When a cleaning robot backs onto its dock, charging contacts and two water ports meet at one panel in its rear cover. The cover is 3 mm thick, with an opening of 220 × 140 mm and 8 mm corners. From the opening's centre, seen from outside, two copper contacts of 60 × 40 mm sit at (±55, 35), each held by two M6 screws 30 mm apart whose thin nuts, 10 mm across flats and 3 mm thick, must be kept from turning. The contacts are also bonded to the panel, and behind it a copper bar of 52 × 20 mm lies across each one's two thin nuts, under a second pair of nuts. The contacts carry 53 A, and their clamping must not rely on plastic. Pipes of 33.4 mm at (40, -38) and (-68, -38) are fixed to the frame behind, and the cover draws off over them. Round each pipe a foam ring, 31 mm inside, 58 mm outside and 12 mm thick, is stuck behind the panel. Splashes are normal; 300 panels a year.

The panel insulates the two contacts from each other and has shaped holes and a locating lip, so I mould it in ABS, which also bonds well to the cover.

A 3 mm plate of 236 × 156 mm overlaps the opening by 8 mm all round, for the glue. Behind it a lip, 3 mm deep, fits the opening with 0.3 mm of play a side and centres the panel.

At each contact screw a hexagonal hole, 10.3 mm across flats, goes right through the plate. The nut can't turn, and touches the contact directly. That joint is then clamped metal to metal, and stays tight if the plastic warms and creeps.

With a flat back, the bar's joint is not sure to. Thin M6 nuts are 2.9 to 3.2 mm thick, and the glue lifts the contact by about 0.1 mm, so a nut can lie 0.2 mm below such a back; the bar then presses on plastic. So I sink the back by 0.5 mm over 54 × 22 mm under each bar, which leaves 1 mm all round it. Even the thinnest nut then stands 0.3 mm proud.

The pipes stand on the frame and the panel on the cover, so they can't be in line exactly. Holes of 44 mm leave about 5 mm all round, and the foam rings close that gap against splashes. The holes' 1° draft lets the mould open.

The model, in build123d:

```python
"""Dock panel. Carries the charging contacts. The fill and drain pipes stand on the frame and only pass through it, so the rear cover draws off with no water joint to open."""

import math
from build123d import *

CREASE_Z = 316
FRONT_Y, FRONT_LEAN = -368, 7
REAR_Y = 400
REAR_LEAN = 6
FRONT_SEAM = (276, 85, 4.6, 60)  # x at the crease, depth from the front, lean of x, heading in plan
REAR_SEAM = (283, 62, 5.4, 130)
DOCK_Z, DOCK = 405, (220, 140)
CONTACT_AT = (55, 35)
CONTACT_PITCH = 30
NUT_POCKET = 10.3
BAR_SINK = (54, 22, 0.5)  # in the plate's back, under each contact's bar: width, height, depth
FILL_AT = (40, -38)
DRAIN_AT = (-68, -38)
PORT_HOLE = 44


def sin(degrees):
    return math.sin(math.radians(degrees))


def cos(degrees):
    return math.cos(math.radians(degrees))


def tan(degrees):
    return math.tan(math.radians(degrees))


def steps(a, b, count):
    return [a + (b - a) * k / count for k in range(count + 1)]


def outline(*corners):
    """A face from corners (u, v) or (u, v, radius)."""
    face = Face(Wire.make_polygon([c[:2] for c in corners]))
    for c in corners:
        if len(c) > 2 and c[2]:
            face = face.fillet_2d(c[2], [min(face.vertices(), key=lambda v: math.dist((v.X, v.Y), c[:2]))])
    return face if face.normal_at().Z > 0 else -face


def window(u0, u1, v0, v1, r=0):
    return outline((u0, v0, r), (u1, v0, r), (u1, v1, r), (u0, v1, r))


def prism(plane, face, start, end):
    return Solid.extrude(plane.offset(start) * face, plane.z_dir * (end - start))


def ring(u, v, pcd, count, start=45):
    return [(u + pcd / 2 * cos(a), v + pcd / 2 * sin(a)) for a in steps(start, start + 360, count)[:-1]]


def block(x0, x1, y0, y1, z0, z1, r=0):
    return prism(Plane.XY, window(x0, x1, y0, y1, r), z0, z1)


def peg(d, high, plane, draft=1):
    return Solid.make_cone(d / 2, d / 2 - high * tan(draft), high, plane)


def hexagon(flats, z0, z1):
    return prism(Plane.XY, outline(*ring(0, 0, flats / cos(30), 6, 0)), z0, z1)


def facing(origin, way, x=None):
    """A place whose z points that way."""
    return Plane(origin, x_dir=x, z_dir=way)


def within(outer, inner):
    return Plane(outer.location * inner.location)


Z = Vector(0, 0, 1)
SIDES = (-1, 1)


def end_y(z, rear):
    return REAR_Y - (z - CREASE_Z) * tan(REAR_LEAN) if rear else FRONT_Y + (z - CREASE_Z) * tan(FRONT_LEAN)


def seam(z, rear, along=0):
    """A point of the flat band at the right front or rear seam; along runs rearward round the body."""
    x, depth, lean, heading = REAR_SEAM if rear else FRONT_SEAM
    return x - (z - CREASE_Z) * tan(lean) + along * cos(heading), end_y(z, rear) + (-depth if rear else depth) + along * sin(heading)


def seam_plane(rear):
    """The plane that parts the front or rear cover from the side panels; its z points out of that cover."""
    lean, way = (REAR_LEAN, 1) if rear else (FRONT_LEAN, -1)
    return Plane((0, seam(CREASE_Z, rear)[1], CREASE_Z), (-way, 0, 0), (0, way * cos(lean), sin(lean)))


def rear_spot(z, depth=0, x=0):
    """A plane on the flat of the rear cover; its z points outward."""
    return Plane((x, end_y(z, 1), z), (-1, 0, 0), seam_plane(1).z_dir).offset(-depth)


def contact_places(plane=None):
    return [within(plane or rear_spot(DOCK_Z), Plane((s * CONTACT_AT[0], CONTACT_AT[1], 3))) for s in SIDES]


CONTACT_HOLES = [(s * CONTACT_PITCH / 2, 0) for s in SIDES]


def contact_screws(plane=None):
    return [within(p, Plane((*hole, 0))) for p in contact_places(plane) for hole in CONTACT_HOLES]


w, h = DOCK
with BuildPart() as dock:
    add([block(-w / 2 - 8, w / 2 + 8, -h / 2 - 8, h / 2 + 8, 0, 3, 14), block(-w / 2 + 0.3, w / 2 - 0.3, -h / 2 + 0.3, h / 2 - 0.3, -3, 0, 8)])
    add(block(-w / 2 + 2, w / 2 - 2, -h / 2 + 2, h / 2 - 2, -3, 0, 6), mode=Mode.SUBTRACT)
    add([peg(PORT_HOLE + 0.2, 5, facing((*p, 4), -Z)) for p in (FILL_AT, DRAIN_AT)], mode=Mode.SUBTRACT)
    add([p * hexagon(NUT_POCKET, -7, 1) for p in contact_screws(Plane.XY)], mode=Mode.SUBTRACT)  # each keeps an M6 nut from turning
    long, high, deep = BAR_SINK
    add([p * block(-long / 2, long / 2, -high / 2, high / 2, -4, deep - 3, 2) for p in contact_places(Plane.XY)], mode=Mode.SUBTRACT)  # so that each bar lies on its nuts and not on plastic

result = dock.part
```
